Design the base of a flat power supply case, 100,000 a year. Datum: rear, left, bottom outside corner; x right, y inward, z up; mm.

- Rear wall, y = 0: snap-in inlet, body 27 × 19.6, centred at x 20.8, z 20.5. Beside it 3.9 l/s of air leaves, through holes of 5 at most.
- Inner wall, outside face y = 240: 40 mm fan, M3 screws on a 32 square, centred at x 68, z 20.4. A cable bushing with a 19 neck drops in from above, axis x 36, z 26.5, and pulls outward with 100 N.
- Floor: nine press-in standoffs, 5.4 diameter, at (96,16) (34,35) (16,45) (96,59) (34,124) (96,146) (16,227) (96,227) (62.5,201); earth stud, 7.2, at (22,30).
- Left wall: M3 bay screws at y 42 and 210, z 12.
- Cover: underside z 39.2, right skirt's inner face x 105.2, stepping in to 103.2 between z 26.7 and 29.3; M3 screws at (8,5) (82,5) (5.4,134) (5.4,215); 20 × 0.8 hooks enter the right side at y 30 and 218, z 4.1. It is lowered 2.5 too far right, then slides left. A 0.8 tongue, x 36.5 to 60.5, hangs from it to z 36.5, its rear face at y 6. It backs the inner wall's top from outside, with a tab at x 13 to 21 that reaches down to z 35, and an ear at z 30.3 to 37.3 that reaches in from the right to x 97.

Everything in the supply is located from this piece, so I make it in one: 0.8 mm galvanised steel from a progressive die, which 100,000 a year justifies. Floor, walls and flanges are bent with a 0.8 mm inside radius. The corners are relieved and left open by a 0.2 mm seam, so nothing is welded.

Flanges 9.5 mm wide along the left and rear carry the cover screws. The right wall stops at 25 mm and has slots of 21 × 1.2 mm for the hooks. Two 12 mm gaps in it let the die's strip hold the floor.

Sheet this thin has too little thread for M3, so every tapped hole gets a drawn collar, making 1.8 mm.

The vent is 152 hexagons, 3.1 mm across with 0.8 mm webs, 63% open. The bushing's notch is 19.5 mm wide, round at the bottom and open at the top. The cover backs this wall, so it needs no top flange.

CAD program (build123d, mm):

```python
"""Tray."""

import math
from build123d import *

T, R = 0.8, 0.8  # sheet, inside bend radius
BEND, RELIEF, SEAM = R + T, 0.8, 0.2
EDGE_BREAK = 0.2  # on the cut edges that a hand meets
WIDE, TOP_WIDE, LONG, HIGH = 106, 104, 240, 40
WALL_HIGH = HIGH - T
STEP_Z, STEP_ANGLE = 28, 60
STEP_DROP = (WIDE - TOP_WIDE) / math.tan(math.radians(STEP_ANGLE))
TRAY_WIDE = WIDE - T
LOW_WALL, FLANGE = 25, 9.5
CARRIER_GAPS, CARRIER_WIDE = (70, 170), 12  # where the die's strip holds the floor
COVER_SCREWS = [(8, 5), (82, 5), (5.4, 134), (5.4, 215)]
M3, COLLAR_HIGH = 3, 1  # all the collar that this sheet gives: 1.8 of thread
TONGUE_X = 48.5
TONGUE_WIDE = 24
TONGUE_STEP = 6
HOOKS, HOOK_WIDE, HOOK_Z, HOOK_TIP, HOOK_TRAVEL = (30, 218), 20, 3.7, 103, 2.5
HOOK_SLOT = (HOOK_WIDE + 1, T + 0.4)
TAB_X = 17
TAB_WIDE = 8
EAR_Z = (30.3, 37.3)
FIXINGS, FIXING_Z = (42, 210), 12  # for the bay's M3 screws, 6 deep at most
VENT_X, VENT_COLUMNS, VENT_ROWS, VENT_PITCH, VENT_AF = 39.5, 19, 8, 3.9, 3.1
VENT_Z = 4.8
VENTS = [(VENT_X + c * VENT_PITCH * math.cos(math.radians(30)), VENT_Z + (r + (c + 1) % 2 / 2) * VENT_PITCH)
         for c in range(VENT_COLUMNS) for r in range(VENT_ROWS)]
INLET_X = 20.8
INLET_Z = 20.5
INLET_CUTOUT = (27.3, 19.9)
FAN = 40
FAN_PITCH = 32
FAN_X = 68
FAN_Z = 20.4
FAN_SCREWS = [(FAN_X + i * FAN_PITCH / 2, FAN_Z + j * FAN_PITCH / 2) for i in (-1, 1) for j in (-1, 1)]
FAN_OPENING = 36
FAN_OPENING_HIGH = 33
BUSH_X = 36
BUSH_Z = 26.5
BUSH_NECK = 19
BUSH_PLAY = 0.25
BOARD_SCREWS = [(96, 16), (34, 35), (16, 45), (96, 59), (34, 124), (96, 146), (16, 227), (96, 227), (62.5, 201)]
STANDOFF_D = 5.4
EARTH_AT = (22, 30)
EARTH_D = 7.2
STUDS = [*[(at, STANDOFF_D) for at in BOARD_SCREWS], (EARTH_AT, EARTH_D)]
LOW = (Align.CENTER, Align.CENTER, Align.MIN)


def across(y):
    """The upright plane at y, with x to the right and z up; it faces the inlet's side."""
    return Plane.XZ.offset(-y)


def block(xs, ys, zs, mode=Mode.ADD):
    """A box between two values of x, y and z."""
    return add(Solid.make_box(xs[1] - xs[0], ys[1] - ys[0], zs[1] - zs[0], Plane((xs[0], ys[0], zs[0]))), mode=mode)


def about(middle, size):
    return middle - size / 2, middle + size / 2


def folded(plane, long, *middle, t=T, r=R):
    """A length of bent sheet, from the corners of its middle line."""
    with BuildPart() as sheet:
        with BuildSketch(plane):
            with BuildLine():
                FilletPolyline(*middle, radius=r + t / 2)
            trace(line_width=t)
        extrude(amount=long, dir=plane.z_dir)
    return sheet.part


def rims(sheet):
    """The long edges of a sheet's cut faces, which a hand meets."""
    cuts = [f for f in sheet.faces().filter_by(GeomType.PLANE) if f.area < T * f.outer_wire().length / 2]
    return [e for f in cuts for e in f.edges().filter_by(GeomType.LINE) if e.length > 5]


def collar(plane):
    """A drawn collar, tapped M3, on the sheet's inner face."""
    add(Solid.make_cylinder((M3 + T) / 2, COLLAR_HIGH, plane))
    add(Solid.make_cylinder(M3 / 2, COLLAR_HIGH + T, plane.offset(-T)), mode=Mode.SUBTRACT)


END_FOOT = BEND + RELIEF
END_WALL = [(END_FOOT, BEND), (TRAY_WIDE - END_FOOT, BEND), (TRAY_WIDE - END_FOOT, END_FOOT), (TRAY_WIDE - SEAM, END_FOOT),
            (TRAY_WIDE - SEAM, STEP_Z - STEP_DROP), (TOP_WIDE - T - SEAM, STEP_Z - STEP_DROP)]
END_RIGHT, SIDE_START, FLANGE_START = END_WALL[-1][0], T + SEAM, FLANGE + 1
TONGUE_GAP = (TONGUE_X - TONGUE_WIDE / 2 - 0.5, TONGUE_X + TONGUE_WIDE / 2 + HOOK_TRAVEL + 0.5)
BEND_ROOM = [((TAB_X - TAB_WIDE / 2 - 0.5, BUSH_X), (WALL_HIGH - R, HIGH)), ((END_RIGHT - R, WIDE), (EAR_Z[0] - 0.5, HIGH))]


def end_wall(top):
    return [*END_WALL, (END_RIGHT, top), (0, top), (0, END_FOOT), (END_FOOT, END_FOOT)]


m, shoulder = T / 2, WALL_HIGH - BEND
with BuildPart() as tray:
    # Floor, side walls and left flange
    add(folded(across(LONG - SIDE_START), LONG - 2 * SIDE_START,
               (FLANGE, WALL_HIGH - m), (m, WALL_HIGH - m), (m, m), (TRAY_WIDE - m, m), (TRAY_WIDE - m, LOW_WALL)))
    block((0, FLANGE), (0, FLANGE_START), (shoulder - RELIEF, HIGH), Mode.SUBTRACT)
    for ys in (0, END_FOOT), (LONG - END_FOOT, LONG):
        block((0, WIDE), ys, (0, END_FOOT), Mode.SUBTRACT)
    for y in CARRIER_GAPS:
        block((TRAY_WIDE - END_FOOT, WIDE), about(y, CARRIER_WIDE), (0, HIGH), Mode.SUBTRACT)
    # End walls and rear flange
    foot = Plane.YZ.offset(END_FOOT), TRAY_WIDE - 2 * END_FOOT
    add(folded(*foot, (END_FOOT, m), (m, m), (m, END_FOOT)))
    add(folded(*foot, (LONG - END_FOOT, m), (LONG - m, m), (LONG - m, END_FOOT)))
    add(folded(Plane.YZ, END_RIGHT, (m, shoulder - T), (m, WALL_HIGH - m), (FLANGE, WALL_HIGH - m)))
    block(TONGUE_GAP, (TONGUE_STEP - SEAM, FLANGE), (shoulder, HIGH), Mode.SUBTRACT)
    with BuildSketch(across(T)):
        Polygon(*end_wall(shoulder), align=None)
    extrude(amount=T)
    with BuildSketch(across(LONG)):
        Polygon(*end_wall(WALL_HIGH), align=None)
        with Locations((BUSH_X, HIGH + BUSH_PLAY)):
            SlotCenterToCenter(2 * (HIGH - BUSH_Z), BUSH_NECK + 2 * BUSH_PLAY, rotation=90, mode=Mode.SUBTRACT)
    extrude(amount=T)
    for xs, zs in BEND_ROOM:
        block(xs, (LONG - T, LONG), zs, Mode.SUBTRACT)
    chamfer(rims(tray), EDGE_BREAK)
    # Slots for the cover's hooks, and the fan's opening
    for y in HOOKS:
        block((HOOK_TIP, WIDE), about(y, HOOK_SLOT[0]), about(HOOK_Z + T / 2, HOOK_SLOT[1]), Mode.SUBTRACT)
    with BuildSketch(across(LONG)), Locations((FAN_X, FAN_Z)):
        Circle(FAN_OPENING / 2)
        Rectangle(FAN, FAN_OPENING_HIGH, mode=Mode.INTERSECT)
    extrude(amount=T, mode=Mode.SUBTRACT)
    # Tapped collars, and holes for the standoffs
    for x, y in COVER_SCREWS:
        collar(Plane((x, y, WALL_HIGH - T), z_dir=(0, 0, -1)))
    for x, z in FAN_SCREWS:
        collar(Plane((x, LONG - T, z), z_dir=(0, -1, 0)))
    for y in FIXINGS:
        collar(Plane((T, y, FIXING_Z), z_dir=(1, 0, 0)))
    for at, d in STUDS:
        with Locations(at):
            Cylinder(d / 2, T, align=LOW, mode=Mode.SUBTRACT)
    # The inlet's window and the honeycomb vent
    with BuildSketch(across(T)):
        with Locations((INLET_X, INLET_Z)):
            Rectangle(*INLET_CUTOUT)
        with Locations(*VENTS):
            RegularPolygon(VENT_AF / 2, 6, major_radius=False)
    extrude(amount=T, mode=Mode.SUBTRACT)

result = tray.part
```
